Three flat levers of a switch drive turn or slide against a steel web 3.04 mm thick, on pins in five 5.6 mm holes. One pin design should serve all five places. The thickest moving plate is 4.76 mm, with an 8 mm bore or 8.4 mm wide slots. The others are 3.04 mm plates with 8.1 mm openings, under a 1.6 mm washer. Every plate must stay free after the pin is fixed, and must not lift off the web. The main pivot carries the most: about 0.3 kN across the pin at each reset, and up to 2.6 kN if the handle is forced against welded contacts. The pins are never removed. Need: 15,000 a year.

At 15,000 a year a stepped pin is cheapest cold headed, and C10C stays soft enough to peen. The shoulder is 7.9 mm in diameter and 5.06 long, 0.3 more than the thickest plate, so setting the rivet clamps the shoulder on the web and never the plate. A thinner plate with its washer has 0.4 mm of play.

The 5.5 mm tail passes the web and is peened behind it. The step from 5.5 to 7.9 gives the shoulder a face to seat on, which resists tipping. A 13 mm head covers the 8.4 mm slots by 2.3 mm on each side.

The tail's 23.8 mm² see about 13 MPa in shear at reset and 110 MPa in the forced case. Whether the peened seat stays tight under that last load has to be tested. Zinc plating keeps rust off.

The part in build123d (millimetres):

```python
"""Shoulder rivet, drawn as set in the web. It is headed with a plain tail about 6.5 mm long, of which 3.5 is peened over."""

from build123d import *

THICK = 4.76
GA11 = 3.04
HEAD_EDGE = 1
PLAY = 0.15
PIVOT_BORE = 8
PIN_D = PIVOT_BORE - 0.1
PIN_TAIL = 5.5
SHOULDER_RIVET = [(PIN_TAIL, GA11), (PIN_D, THICK + 2 * PLAY), (13, 2.5)]  # diameter and length of tail, shoulder and head
UP = (Align.CENTER, Align.CENTER, Align.MIN)
DOWN = (Align.CENTER, Align.CENTER, Align.MAX)
sizes = SHOULDER_RIVET

(tail_d, tail), (d, shoulder), (head_d, head) = sizes
with BuildPart() as rivet:
    Cylinder(d / 2, shoulder, align=UP)
    Cylinder(tail_d / 2, tail, align=DOWN)
    with Locations((0, 0, shoulder)):
        Cylinder(head_d / 2, head, align=UP)
    fillet(rivet.edges().sort_by(Axis.Z)[-1], HEAD_EDGE)
    with Locations((0, 0, -tail)):
        Cylinder(0.75 * tail_d, 1.5, align=DOWN)  # set head

result = rivet.part
```
